In a spring-closed holding brake this disc turns with the shaft and is squeezed between two flat steel faces.
- Squeeze: 678 N. It must hold 9.55 N m, with margin for low friction.
- Steel faces: the moving one runs from 38 to 96 mm across, the fixed one from 52 to 96. They stand 4.2 mm apart when the brake is open, and the open gap must be 0.2 mm.
- Hub: 18 teeth, root 28 mm, tip 33 mm, 3 mm wide at the root and 1.8 at the tip. The disc slides along it.
- Play on the hub: at most 0.6°.
- Three 7 mm posts stand on an 85 mm circle, outside the disc.
- Dry, warm air; holding only, no stops from speed.
- 10,000 a year.

Torque wants the friction far out. The posts leave 78 mm, so the disc is 76 mm across with a lining on each side from 62 mm outward, at a mean radius of 34.5 mm. At a friction of 0.28 the two faces hold 678 x 0.28 x 2 x 0.0345 = 13.1 N m. Pressure is only 0.45 MPa.

The whole disc is friction-filled phenolic, pressed hot from a weighed charge, so no lining has to be bonded on. The linings are faced to 4.0 mm overall because that thickness sets the gap. The web inside them is 3 mm, clear of the steel on both sides.

Pressed teeth would be too loose, so they are broached with 0.07 mm on each flank: 0.14 / 15.25 rad is 0.53° of play. Roots and tips get 0.2 mm, so only the flanks bear. At 13.1 N m the flanks see about 7 MPa if all share, which phenolic carries.

The part in build123d (millimetres):

```python
"""Friction disc."""

from build123d import *

DISC_T = 4
DISC_D, LINING_BORE, DISC_WEB = 76, 62, 3
SPLINES = 18
SPLINE_ROOT = 28
SPLINE_TIP = 33
SPLINE_W = (3, 1.8)
SPLINE_PLAY = 0.07
SPLINE_ROOM = 0.2


def outline(points, plane=Plane.XY):
    """A polygon; a third number rounds that corner."""
    with BuildSketch() as sketch:
        with BuildLine():
            Polyline(*[p[:2] for p in points], close=True)
        make_face()
        for x, y, radius in (p for p in points if len(p) == 3):
            fillet(sketch.vertices().sort_by_distance((x, y, 0))[0], radius)
    return plane * sketch.sketch


def section(points):
    """Half a section of (radius, z) points, to revolve about z."""
    return outline(points, Plane.XZ)


def spline_corners(play=0, room=0):
    """The brake hub's toothed outline, with that play on each flank and that room at roots and tips."""
    half = lambda r: (SPLINE_W[0] + (SPLINE_W[1] - SPLINE_W[0]) * (2 * r - SPLINE_ROOT) / (SPLINE_TIP - SPLINE_ROOT)) / 2 + play
    root, tip = SPLINE_ROOT / 2 + room, SPLINE_TIP / 2 + room
    tooth = [(root, -half(root)), (tip, -half(tip)), (tip, half(tip)), (root, half(root))]
    return [tuple(Vector(p).rotate(Axis.Z, 360 / SPLINES * k))[:2] for k in range(SPLINES) for p in tooth]


step, lining, rim = (DISC_T - DISC_WEB) / 2, LINING_BORE / 2, DISC_D / 2
with BuildPart() as disc:
    revolve(section([(0, step), (lining - step, step), (lining, 0), (rim - 0.1, 0), (rim, DISC_T / 2), (rim - 0.1, DISC_T), (lining, DISC_T), (lining - step, DISC_T - step), (0, DISC_T - step)]), Axis.Z)
    extrude(outline(spline_corners(SPLINE_PLAY, SPLINE_ROOM)), DISC_T, dir=(0, 0, 1), mode=Mode.SUBTRACT)

result = disc.part
```
